This eye joins a balancer's pull rod to a crank pin on a robot's upper arm. It pulls with up to 19.9 kN and swings through about 175° in all, slowly but all day.

Datum is the pin's axis, at mid-width of the eye. The pin is 55 mm in diameter, with 48 mm between its shoulders. On it run a needle bearing of 55 × 68 × 25 mm with a grease groove, and a 55 × 68 × 8 mm seal on each side. The rod's shoulder, 50 mm in diameter, bears 88 mm from the datum. Beyond the shoulder the rod has a relief, 27 mm in diameter and 4 mm long, an M30 × 2 thread, 30 mm long, then a plain nose, 26 mm in diameter and 15 mm long.

The rod is tightened to 300 N m and must not work loose. The bearing is greased through an M6 nipple. 800 a year.

Bearing and seals set the width: 25 + 2 × 8 = 41 mm. I make the eye 46 mm wide, which leaves room for a lead-in chamfer at each end and 1 mm to each shoulder of the pin. One bore of 68 mm goes straight through for all three, so it is cut in a single pass. A seal is pressed in at each end, so both ends have a 1 mm chamfer; a sharp edge could shave the seal's outside.

The eye is 100 mm across. Beside the bore that leaves two sections of 16 × 46 mm, and 19.9 kN over them is about 14 MPa, or 16 at the nipple's hole. Ductile iron carries this easily, and the outline that narrows to a 60 mm neck comes from the mould. Only sides, bore, neck face and holes are machined.

The threaded hole is 50 mm deep and stops 4 mm short of the bearing's bore, so it doesn't open into the grease. Its bottom must be milled flat, as drawn: at that depth the point of a 28 mm twist drill would reach 8 mm further and break through. Tightening against the rod's shoulder preloads the thread. An M8 set screw from the side then bears on the plain nose, so it locks at whatever angle the thread comes tight and damages no thread. The nipple sits in a 16 mm recess, 6 mm deep, which shields its hexagon. It is 10.5 mm high, so its head stands nearly 5 mm out for the grease gun to grip, and can still take a knock.

The part in build123d (millimetres):

```python
"""Rod eye."""

from math import acos, atan2, cos, pi, radians, sin, tan
from types import SimpleNamespace as Sizes
from typing import NamedTuple
from build123d import *

PX = (1, 0, 0)
PY = (0, 1, 0)
PZ = (0, 0, 1)
NZ = (0, 0, -1)
ORIGIN = (0, 0, 0)


class Bore(NamedTuple):
    """A round cut that goes depth into the face at `at`, and clears `over` above it; `way` points out of the face."""
    name: str
    at: tuple
    way: tuple
    d: float
    depth: float = 0
    over: float = 12
    lead: float = 0  # lead-in chamfer: the bore is a fit, H7
    boss: float = 0  # a spigot left standing in the middle


class Flat(NamedTuple):
    """A rectangular face, milled from `over` above it."""
    name: str
    at: tuple
    way: tuple
    length: float
    width: float
    over: float = 12
    r: float = 10


class Holes(NamedTuple):
    """Drilled holes; `tap` is the length of thread, `sink` a counterbore's diameter and its depth below the spots."""
    name: str
    spots: list
    way: tuple
    d: float
    depth: float
    tap: float = 0
    sink: tuple = ()
    pitch: float = 0
    ream: bool = False


def on(at, way=PZ, spin=0):
    """The plane at a point, facing one way, and turned by spin about it."""
    normal = Vector(way).normalized()
    across = Vector(PY if abs(normal.X) > 0.99 else PX)
    across = (across - normal * across.dot(normal)).rotate(Axis(ORIGIN, normal), spin)
    return Plane(at, x_dir=across, z_dir=normal)


def ahead(at, way, by):
    return tuple(Vector(at) + Vector(way) * by)


J2_AHEAD = 312
J2_HEIGHT = 670
J2 = (-J2_AHEAD, 0, J2_HEIGHT)
STOCK, DRAFT = 3, 1  # machining stock and draft of castings
PRESS = 0.02
COARSE = {4: 0.7, 5: 0.8, 6: 1, 8: 1.25, 10: 1.5, 12: 1.75, 16: 2}  # ISO 261 pitches
GREASE_NIPPLE_D = 6  # thread, major diameter


def nipple_hole(spot, way, depth, sink=()):
    return Holes("grease nipple", [spot], way, GREASE_NIPPLE_D, depth, tap=8 + (sink[1] if sink else 0), sink=sink)


TRUNNION, CRANK = (314, -190, 636), 212
BALANCER_WAY = tuple((Vector(J2[0] - TRUNNION[0], 0, J2[2] - TRUNNION[2])).normalized())
CRANK_PIN = ahead((J2[0], TRUNNION[1], J2[2]), BALANCER_WAY, -CRANK)
ROD = Sizes(d=50, thread=30, pitch=2, from_=-140, to=327, front=34, rear=44, relief=4, root=27, end=26, nose=15, tail=18, flats=22)
ROD_LOCK = Sizes(d=8, length=10, key=4, z=ROD.to + 43)  # ISO 4026; it bears on the rod's plain nose, at whatever angle the thread comes tight
EYE = Sizes(d=100, width=46, neck=60, bearing=(55, 68, 25), seal=13, nipple=(15, 48, 0), z=(Vector(CRANK_PIN) - Vector(TRUNNION)).length)


def arcs(corners):
    """A polygon's corners (u, v, radius), anticlockwise, as the circles (u, v, signed radius) that round them."""
    points, circles = [Vector(c[0], c[1]) for c in corners], []
    for k, corner in enumerate(corners):
        r = corner[2] if len(corner) > 2 else 0
        back, on_ = (points[k - 1] - points[k]).normalized(), (points[(k + 1) % len(points)] - points[k]).normalized()
        centre = points[k] + (back + on_).normalized() * (r / sin(acos(back.dot(on_)) / 2)) if r else points[k]
        circles.append((centre.X, centre.Y, r if on_.cross(back).Z > 0 else -r))
    return circles


def oblong(u0, u1, v0, v1, r=8):
    return arcs([(u0, v0, r), (u1, v0, r), (u1, v1, r), (u0, v1, r)])


def centred(length, width, r, u=0, v=0):
    return oblong(u - length / 2, u + length / 2, v - width / 2, v + width / 2, r)


def outline(circles, inset=0):
    """The face inside a taut line laid anticlockwise round circles (u, v, radius); a negative radius is a hollow."""
    circles = [(Vector(u, v), r - inset if r else 0) for u, v, r in circles]
    if len(circles) == 1:
        return Face(Wire.make_circle(circles[0][1], Plane(circles[0][0])))
    normals = []
    for (a, ra), (b, rb) in zip(circles, circles[1:] + circles[:1]):
        normals.append(atan2((b - a).Y, (b - a).X) - acos((ra - rb) / (b - a).length))
    point = lambda k, angle: circles[k % len(circles)][0] + Vector(cos(angle), sin(angle)) * circles[k % len(circles)][1]
    edges = []
    for k, (_, r) in enumerate(circles):
        start, end = normals[k - 1], normals[k]
        turn = (end - start) % (2 * pi) if r > 0 else -((start - end) % (2 * pi))
        if r:
            edges.append(Edge.make_three_point_arc(point(k, start), point(k, start + turn / 2), point(k, end)))
        edges.append(Edge.make_line(point(k, end), point(k + 1, end)))
    return Face(Wire(edges))


def section(axis, at):
    """The plane across an axis, with (y, z), (x, z) or (x, y) as its coordinates."""
    return {"X": Plane.YZ.offset(at), "Y": Plane.XZ.offset(-at), "Z": Plane.XY.offset(at)}[axis]


def prism(circles, axis, low, high, parting=None, inset=0, mode=Mode.ADD):
    """Extrudes an outline along an axis; with a parting, its sides are drafted away from there."""
    if parting is None:
        return extrude(section(axis, low) * outline(circles, inset), high - low, dir={"X": PX, "Y": PY, "Z": PZ}[axis], mode=mode)
    widest = min(max(parting, low), high)
    return loft([section(axis, at) * outline(circles, inset + abs(at - widest) * tan(radians(DRAFT))) for at in sorted({low, widest, high})], ruled=True, mode=mode)


def rod(at, way, d, low, high, mode=Mode.ADD):
    """A cylinder on an axis, between two heights."""
    return extrude(on(at, way).offset(low) * outline([(0, 0, d / 2)]), high - low, dir=way, mode=mode)


def cutters(cut):
    """The solids that a machining feature takes away."""
    if isinstance(cut, Flat):
        return [Solid.extrude(on(cut.at, cut.way) * outline(centred(cut.length, cut.width, cut.r)), Vector(cut.way) * cut.over)]
    r = cut.d / 2
    if isinstance(cut, Bore):
        side = [(r, -cut.depth), (r, -cut.lead), (r + cut.lead, 0), (r, 0), (r, cut.over)] if cut.lead else [(r, -cut.depth), (r, cut.over)]
        inner, spots = cut.boss / 2, [cut.at]
    else:
        top, inner, spots = -cut.sink[1] if cut.sink else STOCK + 1, 0, cut.spots
        core = r - (cut.pitch or COARSE[cut.d]) / 2 if cut.tap else r
        side = [(core, -cut.depth), (core, -cut.tap), (r, -cut.tap), (r, top)] if 0 < cut.tap < cut.depth else [(r, -cut.depth), (r, top)]
        side += [(cut.sink[0] / 2, top), (cut.sink[0] / 2, 26)] if cut.sink else []
    tool = Solid.revolve(Plane.XZ * outline(arcs([(inner, side[0][1]), *side, (inner, side[-1][1])])), 360, Axis.Z)
    return [on(spot, cut.way) * tool for spot in spots]


def machine(cuts):
    """Cuts faces, bores and holes into the part being built."""
    add([tool for cut in cuts for tool in cutters(cut)], mode=Mode.SUBTRACT)


EYE_NECK = (EYE.z - ROD.to, 0, 0)
EYE_CUTS = [*[Flat("side", ahead((15, 0, 0), way, EYE.width / 2), way, EYE.d + 46, EYE.d + 10) for way in (PZ, NZ)],
            Bore("needle bearing seat", (0, 0, EYE.width / 2), PZ, EYE.bearing[1] - PRESS, EYE.width + 1, lead=1),
            Bore("far seal's lead-in", (0, 0, -EYE.width / 2), NZ, EYE.bearing[1] - PRESS, 2, lead=1),  # a seal is pressed in from each end
            Bore("neck face", EYE_NECK, PX, EYE.d),
            Holes("rod thread", [EYE_NECK], PX, ROD.thread, ROD.front + ROD.nose + 1, tap=ROD.front + 4, pitch=ROD.pitch),
            nipple_hole(EYE.nipple, PY, 28, sink=(16, 6)),
            Holes("set screw", [(EYE.z - ROD_LOCK.z, 0, EYE.width / 2)], PZ, ROD_LOCK.d, 16, tap=13)]


def eye_casting():
    half, neck = EYE.width / 2 + STOCK / 2, EYE_NECK[0] + STOCK - 4
    with BuildPart() as eye:
        prism([(0, 0, EYE.d / 2), (neck, 4 - EYE.neck / 2, 4), (neck, EYE.neck / 2 - 4, 4)], "Z", -half, half, 0)
        rod(ORIGIN, PZ, EYE.bearing[1] - 2 * STOCK, -half, half, Mode.SUBTRACT)
    return eye.part


with BuildPart() as eye:
    add(eye_casting())
    machine(EYE_CUTS)

result = eye.part
```
